- Carries one end of the upright pin on which a sweeper's brush head swings 30 degrees each way.
- Datum: the pin's axis. A lift plate, 400 mm wide and 360 mm high, has its front face 76 mm behind it.
- Two lugs are fixed to that face, 280 mm apart inside, centred on its height.
- The pin is 50 mm in diameter. A keeper on its head takes an M10 screw 45 mm ahead of the axis, with 17 mm of thread below the keeper.
- Worst load on one lug: 25 kN horizontally when the head meets a kerb, 7 kN downward on a bump.
- Outdoors, greased pivot. Make 300 a year.

Downward load bends the lug out of its plane, so it needs thickness and a wide root. With 20 mm S355 and a 200 mm root, 7,000 N × 76 mm on 13,333 mm³ is 40 MPa.

It keeps this width to 10 mm past the axis, then tapers to a nose 70 mm wide, 68 mm ahead of the axis. The 50.3 mm hole gives the pin 0.3 mm of play. The pin bears 25 kN on 50 × 20 mm, or 25 MPa, so no bush is needed; the keeper stops the pin turning here.

The keeper's M10 thread is tapped straight into the plate. It leaves about 15 mm to the pin hole and 18 mm to the nose. Both lugs have it, so one laser-cut, drilled and tapped piece serves top and bottom.

The model, in CadQuery:

```python
"""Pivot lug."""

import cadquery as cq

LUG = 20  # thickness of the lug's plate
PIN_D = 38
ARM_X = -50
ARM_L = 500
PLATE_X = ARM_X - ARM_L - PIN_D / 2
PIVOT_X = -665
PIVOT_D = 50
KEEPER = 45

root = PLATE_X - LUG - PIVOT_X

result = (
    cq.Workplane("XY")
    .polyline([(root, -100), (root, 100), (-10, 100), (-68, 35), (-68, -35), (-10, -100)])
    .close()
    .moveTo(0, 0)
    .circle((PIVOT_D + 0.3) / 2)
    .moveTo(-KEEPER, 0)
    .circle(10 / 2)
    .extrude(LUG / 2, both=True)
)
```
